- Carries the right hip hub of a passive walking aid on its waist belt; 3,000 a year.
- Datum: hip axis, X forward, Y up, Z outward. Angles run from X towards Y.
- Belt clips: seats centred at x 104.8 and −86.8, z −39.3, turned 34° round the waist. Two M4 countersunk screws each, at y 69.5 and 84.5.
- Fixed cam: steel hub 24.4 mm across, z 3 to −10.5, with a 3 mm wide key to radius 14.5 at 328°. M4 screws from behind at radius 19, at 16° and 280°.
- A 14 mm shaft washer turns inside, down to z −12.
- Swinging housing: rim 96 to 100 mm across, edge at z 1. Its stop rib (radius 44, 2.5 thick, down to z 2) spans 243° to 343° at rest.
- Stop it after 65° clockwise and 105° anticlockwise, at 22 N m.
- At the hip bone, stay outboard of z −16.
- Street dust and sweat.

The bracket must follow a waist, hold a steel hub and stop a leg. At 3,000 a year a glass-filled polyamide moulding does all three in one piece.

The arms are a 3 mm shell on a 155 mm radius and end flat at the clips. The clip holes lie 34° off the mould's pull, so they are drilled afterwards.

The cam's hub sits in a keyed socket, so the key takes the torque and the two screws only clamp, through 4 mm bosses. Eight 1.2 mm gussets brace the socket inside a dish. The dish's back is smooth and closed but for the two screw holes, 1.6 mm thick, and ends at z −14.1, clear of the turning washer and of the hip bone's limit.

The stop rib fills what travel leaves: 360 − 100 − 65 − 105 = 90°. It stands 8 mm high at radius 44, where 22 N m is 500 N, with a ramp under each end. A lip 95 mm across reaches 0.6 mm inside the housing's rim against dust.

The model, in FreeCAD:

```python
"""Right bracket."""

import FreeCAD as App
import Part
from FreeCAD import Vector
from math import asin, atan2, cos, degrees, hypot, radians, sin, sqrt, tan

DRAFT, FIT_DRAFT = 1, 0.6
LEAD_IN = 0.3
SLIP_PLAY = 0.1
HIP_REST = 5  # the free strut hangs this far forward
HIP_EXTENSION, HIP_FLEXION = 65, 105  # from rest: 60 back and 110 forward of plumb
M4_CLEAR = 4.5
M4_HEAD = 8.96
CROSS_HEAD = 8.4
SHORT_SCREW = 8
ARM_R, ARM_X, ARM_ANGLE = 155, -9, 34  # the arms follow the waist, and end flat
BRACKET_WALL = 3
PLATEAU_R, PLATEAU_RISE, BLEND = 51.5, 2, 30
PLATEAU_Z = -1  # 2 mm clear of the drum's rim: a stride closes 0.3 of that, and 12 N sideways at the strap 1.6
ARM_Z = PLATEAU_Z - PLATEAU_RISE
BRACKET_OUTLINE = [  # circles that the edge runs round: x, y, radius (negative where it is hollow)
    (0, 0, 50.5), (102, 12, -50), (85, 71, 11), (88.5, 84, 8), (85, 56, 36), (10, 108, -55),
    (-20, 102, -50), (-103, 56, 36), (-106.5, 84, 8), (-103, 71, 11), (-119, 5, -56)]
LIP_R, LIP_W, LIP_H = 47.5, 1.2, 2.6  # dust lip inside the housing's rim
DISH_R, DISH_FLOOR_R, DISH_WALL = 42, 22, 1.6  # the closed, smooth back of the hub
GUSSETS, GUSSET_T, GUSSET_R = 8, 1.2, 38  # they brace the cam's socket, and keep the dish from warping
CAM_SOCKET_WALL, CAM_BOSS_D, CAM_BOSS_T = 1.7, 12.6, 4
BRACKET_DEPTH = 48
CLIP_ALONG = 13
CLIP_SCREW_Y, CLIP_SCREW_PITCH = 77, 15
CAM_Z, CAM_T = 3, 4
CAM_TOP = CAM_Z + CAM_T
CAM_HUB_D, CAM_LIP_D, CAM_LIP_T = 24.4, 19, 1.5
CAM_SCREW_R = 19
CAM_SCREW_ANGLES = (202, 298)
CAM_KEY_W, CAM_KEY_R, CAM_KEY_ANGLE = 3, 14.5, sum(CAM_SCREW_ANGLES) / 2
CAM_CORNER_R = 1
BEARING_W = 5
BEARING_GAP = 6
BEARING_TOP = CAM_TOP - CAM_LIP_T
BEARING_LOW = BEARING_TOP - 2 * BEARING_W - BEARING_GAP
SHAFT_WASHER_T = 1.5
SHAFT_END_ROOM = 0.5
STOP_R = 44
STOP_T = 2.5
HOUSING_STOP_FROM = 235
HOUSING_STOP_SPAN = 100
BRACKET_STOP_FROM, BRACKET_STOP_SPAN = HOUSING_STOP_FROM + HOUSING_STOP_SPAN + HIP_EXTENSION, 360 - HOUSING_STOP_SPAN - HIP_EXTENSION - HIP_FLEXION
STOP_TOE_R, STOP_TOE_W, STOP_TOE_L, STOP_TOE_H = 42.2, 4.3, 8, 2.3  # a ramp under each end of the bracket's rib
HUB_TOP = 14
DRUM_WALL = 2
SLANT = 33

ORIGIN, X_AXIS, Y_AXIS, Z_AXIS = Vector(0, 0, 0), Vector(1, 0, 0), Vector(0, 1, 0), Vector(0, 0, 1)


def polar(r, angle, z=0):
    return Vector(r * cos(radians(angle)), r * sin(radians(angle)), z)


def polygon(points):
    return Part.Face(Part.makePolygon(points + points[:1]))


def chain(circles):
    """The arcs (x, y, r, heading, turn) of a closed line that runs round circles (x, y, r) in turn, to the left where
    r is positive."""
    def heading(a, b):
        return degrees(atan2(b[1] - a[1], b[0] - a[0]) - asin((b[2] - a[2]) / hypot(b[0] - a[0], b[1] - a[1])))

    after = [heading(a, b) for a, b in zip(circles, circles[1:] + circles[:1])]
    return [(x, y, r, a, (b - a) % 360 if r > 0 else -((a - b) % 360))
            for (x, y, r), a, b in zip(circles, after[-1:] + after[:-1], after)]


def arc_points(arc, z):
    """Start, middle and end of an arc of a chain, at the height z."""
    x, y, r, heading, turn = arc
    return [Vector(x, y, z) + polar(r, heading + turn * k / 2 - 90) for k in range(3)]


def rounded_outline(circles, z):
    arcs = [arc_points(arc, z) for arc in chain(circles)]
    edges = []
    for before, arc in zip(arcs[-1:] + arcs[:-1], arcs):
        edges.append(Part.LineSegment(before[2], arc[0]).toShape())
        edges.append(Part.Arc(*arc).toShape())
    return Part.Wire(edges)


def cone_hole(head, clear, depth):
    """A countersunk hole downward from z = 0."""
    return turned([(0, -depth), (clear, -depth), (clear, -(head - clear) / 2), (head + 2 * LEAD_IN, LEAD_IN), (0, LEAD_IN)])


def turned(profile):
    """A piece of revolution about Z through (diameter, z)."""
    return polygon([Vector(d / 2, 0, z) for d, z in profile]).revolve(ORIGIN, Z_AXIS, 360)


def drafted(height, draft=DRAFT):
    return height * tan(radians(draft))


CLIP_SCREWS = [CLIP_SCREW_Y + k * CLIP_SCREW_PITCH / 2 for k in (1, -1)]


def bracket_height(x, y):
    """The bracket's outer face: round the waist, flat at the tips, and swelling to the hub's plateau."""
    along, tip = abs(x - ARM_X), polar(ARM_R, 90 - ARM_ANGLE)
    arm = sqrt(ARM_R ** 2 - along ** 2) if along < tip.x else tip.y - (along - tip.x) * tan(radians(ARM_ANGLE))
    out = (hypot(x, y) - PLATEAU_R) / BLEND
    share = 1 - max(1 - out, 0) ** 3 if out > 0 else 3 * out / sqrt(1 + (2 * out) ** 2)
    return PLATEAU_Z + (arm - ARM_R - PLATEAU_RISE) * share


def bracket_level(x, y, depth):
    """The height of a face that lies depth behind the outer one."""
    slope = hypot(bracket_height(x + 0.5, y) - bracket_height(x - 0.5, y), bracket_height(x, y + 0.5) - bracket_height(x, y - 0.5))
    return bracket_height(x, y) - depth * hypot(1, slope)


def under_bracket(depth):
    """All that lies more than depth behind the bracket's outer face."""
    xs, ys, floor = range(-140, 121, 5), range(-75, 121, 5), -100
    points = [[Vector(x, y, bracket_level(x, y, depth)) for x in xs] for y in ys]
    surface = Part.BSplineSurface()
    surface.approximate(points, 1, 3, 2, 0.005, ParamType="ChordLength")
    solid = surface.toShape().extrude(Vector(0, 0, 2 * floor))
    return solid.common(Part.makeBox(300, 300, -3 * floor, Vector(-150, -150, PLATEAU_Z - depth + 3 * floor)))


def clip_seat(fore):
    """Where a clip lies against the back of an arm: X outward, Y up. fore is -1 toward -X."""
    at = polar(ARM_R - BRACKET_WALL, 90 - ARM_ANGLE) + polar(CLIP_ALONG, -ARM_ANGLE)
    return App.Placement(Vector(ARM_X + fore * at.x, 0, at.y - ARM_R + ARM_Z), App.Rotation(Y_AXIS, fore * ARM_ANGLE - 90))


def stop_rib(start, span, z, height):
    """A piece of ring from the angle start to span degrees further round, under a half turn, with draft all round."""
    inner, outer, draft = STOP_R - STOP_T / 2, STOP_R + STOP_T / 2, drafted(height)
    ring = turned([(2 * inner, z), (2 * outer, z), (2 * (outer - draft), z + height), (2 * (inner + draft), z + height)])
    wedge = polygon([Vector(0, 0, z), polar(3 * outer, start, z), polar(3 * outer, start + span, z)])
    return ring.common(wedge.extrude(polar(draft / sin(radians(span / 2)), start + span / 2, height)))


CAM_TURN = -SLANT - HIP_REST


def cam_hub(z, grow=0):
    """The outline of the cam's hub, with the key that takes the cam's torque off its screws."""
    r, w, end, c = CAM_HUB_D / 2 + grow, CAM_KEY_W / 2 + grow, CAM_KEY_R + grow, CAM_CORNER_R / 2
    x = sqrt((r + c) ** 2 - (w + c) ** 2)
    a = degrees(atan2(w + c, x))
    wire = Part.Wire([
        Part.Arc(polar(r, a), Vector(-r, 0, 0), polar(r, -a)).toShape(),
        Part.Arc(polar(r, -a), Vector(x, -w - c, 0) + polar(c, 135 - a / 2), Vector(x, -w, 0)).toShape(),
        Part.LineSegment(Vector(x, -w, 0), Vector(end - c, -w, 0)).toShape(),
        Part.Arc(Vector(end - c, -w, 0), Vector(end - c, c - w, 0) + polar(c, -45), Vector(end, c - w, 0)).toShape(),
        Part.LineSegment(Vector(end, c - w, 0), Vector(end, w - c, 0)).toShape(),
        Part.Arc(Vector(end, w - c, 0), Vector(end - c, w - c, 0) + polar(c, 45), Vector(end - c, w, 0)).toShape(),
        Part.LineSegment(Vector(end - c, w, 0), Vector(x, w, 0)).toShape(),
        Part.Arc(Vector(x, w, 0), Vector(x, w + c, 0) + polar(c, a / 2 - 135), polar(r, a)).toShape()])
    wire.Placement = App.Placement(Vector(0, 0, z), App.Rotation(Z_AXIS, CAM_KEY_ANGLE + CAM_TURN))
    return wire


CAM_SCREW_SPOTS = [polar(CAM_SCREW_R, angle + CAM_TURN) for angle in CAM_SCREW_ANGLES]
CAM_SCREW_Z = CAM_Z - CAM_BOSS_T
DISH_FLOOR = BEARING_LOW - SHAFT_WASHER_T - SHAFT_END_ROOM
DISH_BACK = DISH_FLOOR - DISH_WALL


def dish_height(r):
    return DISH_FLOOR + (PLATEAU_Z - DISH_FLOOR) * (r - DISH_FLOOR_R) / (DISH_R - DISH_FLOOR_R)


def dish(depth, top=PLATEAU_Z):
    """The hub's dish, up to top and down to a face that lies depth behind its inner one."""
    slope = atan2(PLATEAU_Z - DISH_FLOOR, DISH_R - DISH_FLOOR_R)
    r, z = DISH_FLOOR_R + depth * tan(slope / 2), DISH_FLOOR - depth
    return turned([(0, z), (2 * r, z), (2 * (r + (top - z) / tan(slope)), top), (0, top)])


def bracket_moulding():
    grow = drafted(BRACKET_DEPTH) / 2
    bracket = Part.makeLoft([rounded_outline([(x, y, r + grow) for x, y, r in BRACKET_OUTLINE], -BRACKET_DEPTH),
                             rounded_outline([(x, y, r - grow) for x, y, r in BRACKET_OUTLINE], CAM_Z)], True, True)
    bracket = bracket.common(under_bracket(0))
    bracket = bracket.cut(under_bracket(BRACKET_WALL))

    # the dish with its gussets, the dust lip, and the stop rib with its ramps
    bracket = bracket.fuse(dish(DISH_WALL, PLATEAU_Z - DISH_WALL)).removeSplitter()
    bracket = bracket.cut(dish(0))
    foot, crest = GUSSET_T / 2, GUSSET_T / 2 - drafted(PLATEAU_Z - DISH_FLOOR, FIT_DRAFT)
    gusset = polygon([Vector(CAM_HUB_D / 2, y, z) for y, z in (
        (-foot, DISH_FLOOR), (foot, DISH_FLOOR), (crest, PLATEAU_Z), (-crest, PLATEAU_Z))]).extrude(Vector(DISH_R, 0, 0))
    gusset = gusset.common(turned([
        (0, DISH_FLOOR), (2 * DISH_FLOOR_R + DISH_WALL, DISH_FLOOR), (2 * GUSSET_R + DISH_WALL, dish_height(GUSSET_R)),
        (CAM_HUB_D, PLATEAU_Z), (0, PLATEAU_Z)]))
    bracket = bracket.fuse([gusset.rotated(ORIGIN, Z_AXIS, CAM_KEY_ANGLE + CAM_TURN + k * 360 / GUSSETS)
                            for k in range(GUSSETS)]).removeSplitter()
    base = Vector(0, 0, PLATEAU_Z)
    lip = Part.makeCylinder(LIP_R, LIP_H, base).cut(Part.makeCylinder(LIP_R - LIP_W, LIP_H, base))
    bracket = bracket.fuse(lip).removeSplitter()
    lean = degrees(drafted(HUB_TOP - DRUM_WALL - PLATEAU_Z) / STOP_R)  # the ribs' drafted ends lie flat on each other
    rib = stop_rib(CAM_TURN + BRACKET_STOP_FROM - lean, BRACKET_STOP_SPAN + 2 * lean, PLATEAU_Z, CAM_TOP - PLATEAU_Z)
    bracket = bracket.fuse(rib).removeSplitter()
    for angle in (CAM_TURN + BRACKET_STOP_FROM, CAM_TURN + BRACKET_STOP_FROM + BRACKET_STOP_SPAN):
        toe = polygon([polar(STOP_TOE_R, angle) + polar(along, angle + 90, z) for along, z in (
            (-STOP_TOE_L, PLATEAU_Z), (STOP_TOE_L, PLATEAU_Z), (0, PLATEAU_Z + STOP_TOE_H))])
        bracket = bracket.fuse(toe.extrude(polar(STOP_TOE_W, angle))).removeSplitter()

    # the socket for the cam's hub, whose ledge backs the inner bearing, and the bosses for the cam's screws
    socket = Part.makeLoft([cam_hub(z, CAM_SOCKET_WALL + drafted(CAM_Z - z, FIT_DRAFT)) for z in (DISH_FLOOR, CAM_Z)], True, True)
    bracket = bracket.fuse(socket).removeSplitter()
    height = CAM_Z - DISH_FLOOR
    for spot in CAM_SCREW_SPOTS:
        boss = Part.makeCone(CAM_BOSS_D / 2, CAM_BOSS_D / 2 - drafted(height, FIT_DRAFT), height, spot + Vector(0, 0, DISH_FLOOR))
        bracket = bracket.fuse(boss).removeSplitter()
    ledge = BEARING_LOW - 2 * SLIP_PLAY
    bracket = bracket.cut(Part.makeLoft([cam_hub(z, SLIP_PLAY / 2 + drafted(z - ledge, FIT_DRAFT)) for z in (ledge, CAM_Z)], True, True))
    bracket = bracket.cut(Part.makeCylinder(CAM_LIP_D / 2, ledge - DISH_FLOOR, Vector(0, 0, DISH_FLOOR)))
    screw = turned([(0, DISH_BACK), (M4_HEAD + LEAD_IN + 2 * drafted(CAM_SCREW_Z - DISH_BACK), DISH_BACK), (M4_HEAD + LEAD_IN, CAM_SCREW_Z - LEAD_IN / 2),
                    (M4_CLEAR, CAM_SCREW_Z + (M4_HEAD - M4_CLEAR) / 2), (M4_CLEAR, CAM_Z), (0, CAM_Z)])
    for spot in CAM_SCREW_SPOTS:
        bracket = bracket.cut(screw.translated(spot))
    return bracket.removeSplitter()


CLIP_SCREW_PLACES = [clip_seat(fore) * App.Placement(Vector(BRACKET_WALL, y, 0), App.Rotation(Y_AXIS, 90))
                     for fore in (-1, 1) for y in CLIP_SCREWS]


def make_left_bracket():
    bracket = bracket_moulding()
    hole = cone_hole(CROSS_HEAD, M4_CLEAR, SHORT_SCREW)
    for place in CLIP_SCREW_PLACES:
        bracket = bracket.cut(hole.transformed(place.toMatrix()))
    return bracket.removeSplitter()


left = make_left_bracket()
result = left.mirror(ORIGIN, X_AXIS)
Part.show(result)
```
